Helium at up to 25 bar fills the crank room of a cryopump, and this part encloses it on a flat valve plate. With x, y (rearward) and z from the cylinder's axis and the plate's top, the shaft lies at z 33, a yoke 61 mm wide sweeps 30.5 mm above and below it, and rocker posts reach x ±31, y 33.5; the plate has an O-ring on a 71 x 59 mm outline centred at y 11, M5 screws at (±39, -24), M6 at (±46, 27), 4 mm dowels at (-44, 12) and (29, -24), and a 3 mm safety passage at (42, 15). It also takes a 39.9 mm cover spigot at y -29 with M4 screws on 55 mm, a 47.95 mm motor spigot at y 45 with M5 screws ±39 and ±20 mm from the shaft, through which a crank sweeping 47 mm enters, a 16.08 x 10 mm rod bushing at z 65, an M16 x 1.5 plug above it and an M12 x 1 safety valve; 300 a year.

The housing must hold 25 bar and keep the rod's upper bushing in line with the plate. It is milled from a 6061-T6 block, 88 mm high, because wrought metal has no casting pores for helium to leak through.

Gas lifts it with about 4,020 mm² x 2.5 = 10 kN. That force acts at y 11, so the rear screws take (11 + 24) / (27 + 24) = 69%. They are therefore M6, and the block widens from 88 to 104 mm to hold them and the safety port. All four threads are 15 mm deep.

The room is 64 x 52 mm and 65 mm high, with 10.5 mm corners that a 20 mm cutter can follow. Its 23 mm roof holds the 10 mm bushing seat and the plug's thread above it. The bushing seat and dowel holes are cut in one set-up, which keeps them true to each other. The 48 mm rear bore lets the crank's roller pass.

The part in build123d (millimetres):

```python
"""Crank housing."""

from math import cos, radians, sin
from build123d import *

def polar(radius, angle):
    return radius * cos(radians(angle)), radius * sin(radians(angle))


def circle(radius, angles):
    return [polar(radius, a) for a in angles]


DIAGONAL = range(45, 360, 90)
PITCH = {3: 0.5, 4: 0.7, 5: 0.8, 6: 1, 8: 1, 12: 1, 16: 1.5, 18: 1, 20: 1}  # fine from M8 up
GLAND = 1.55  # depth of a seat for a 2 cord: 22% squeeze
PORT_RECESS = 5.5  # O-ring recess of a threaded port, over the thread's diameter
PORT_DEPTH = 10.5
COVER_THREAD = 8.5
MOUNT_THREAD = 11.5
HOUSING_THREAD = 15
NECK_TOP = 418
CYLINDER_FLANGE_T = 8
DECK = NECK_TOP + CYLINDER_FLANGE_T
AXIS = 508  # height of the motor's axis
BUSH_SEAT = 16
BUSH_L = 10
PIN_DRILL = 3.8
PIN_FREE = 4.02
PLATE_H = 49
STEP_Y = 45
PLATE_TOP = DECK + PLATE_H
HOUSING_SCREWS = {5: [(-39, -24), (39, -24)], 6: [(46, 27), (-46, 27)]}  # the rear pair bears two thirds of the gas load
DOWELS = [(-44, 12), (29, -24)]
DOWEL_DEPTH = 6
SAFETY_AT, RISER_X = (15, 15), 42  # the safety valve opens off the cylinder, which the valves can shut in
RISER_AT = (RISER_X, SAFETY_AT[0])
RISER_D = 3
HOUSING_H, FRONT_Y, WIDE_Y, FRONT_W, WIDE_W = 88, -29, 5, 88, 104
AXIS_H = AXIS - PLATE_TOP
ROOM_W, ROOM_L, ROOM_Y, ROOM_ROUND, ROOM_H = 64, 52, 11, 10.5, 65
COVER_BORE = 40
MOUNT_BORE = 48
COVER_HOLES = circle(27.5, DIAGONAL)
MOUNT_HOLES = [(x, y) for x in (-39, 39) for y in (-20, 20)]
HIGH = (Align.CENTER, Align.CENTER, Align.MAX)


def holes(face, places, d, depth):
    with Locations(face), Locations(*places):
        Cylinder(d / 2, depth, align=HIGH, mode=Mode.SUBTRACT)


def tapped(face, places, d, depth):
    """Blind threads, drilled two pitches deeper."""
    holes(face, places, d, depth)
    holes(face, places, d - PITCH[d], depth + 2 * PITCH[d])


def reamed(face, places, d, depth):
    holes(face, places, d, depth)
    holes(face, places, PIN_DRILL, depth + 1)


def port(face, place, d, depth=PORT_DEPTH):
    holes(face, [place], d + PORT_RECESS, GLAND)
    tapped(face, [place], d, depth)


def above(z):
    return Plane.XY.offset(z)


def below(z):
    """An underside; its x and y are the piece's y and x."""
    return Plane.YX.offset(-z)


def swapped(places):
    return [(y, x) for x, y in places]


def side(radius, angle, z):
    return Plane((*polar(radius, angle), z), x_dir=(0, 0, 1), z_dir=(*polar(1, angle), 0))


CENTRE = [(0, 0)]

front, back = side(-FRONT_Y, -90, AXIS_H), side(STEP_Y, 90, AXIS_H)
with BuildPart() as housing:
    with BuildSketch():
        for width, start in ((FRONT_W, FRONT_Y), (WIDE_W, WIDE_Y)):
            with Locations((0, start)):
                Rectangle(width, STEP_Y - start, align=(Align.CENTER, Align.MIN))
    extrude(amount=HOUSING_H)
    with BuildSketch(), Locations((0, ROOM_Y)):
        RectangleRounded(ROOM_W, ROOM_L, ROOM_ROUND)
    extrude(amount=ROOM_H, mode=Mode.SUBTRACT)
    for face, bore in ((front, COVER_BORE), (back, MOUNT_BORE)):
        holes(face, CENTRE, bore, 16)
        holes(face, CENTRE, bore + PORT_RECESS, GLAND)
    tapped(front, COVER_HOLES, 4, COVER_THREAD)
    tapped(back, swapped(MOUNT_HOLES), 5, MOUNT_THREAD)
    for d, places in HOUSING_SCREWS.items():
        tapped(below(0), swapped(places), d, HOUSING_THREAD)
    reamed(below(0), swapped(DOWELS), PIN_FREE, DOWEL_DEPTH + 1)
    holes(below(ROOM_H), CENTRE, BUSH_SEAT, BUSH_L)
    port(above(HOUSING_H), (0, 0), 16)
    port(Plane.YZ.offset(WIDE_W / 2), SAFETY_AT, 12)
    holes(below(0), swapped([RISER_AT]), RISER_D, SAFETY_AT[1])

result = housing.part
```
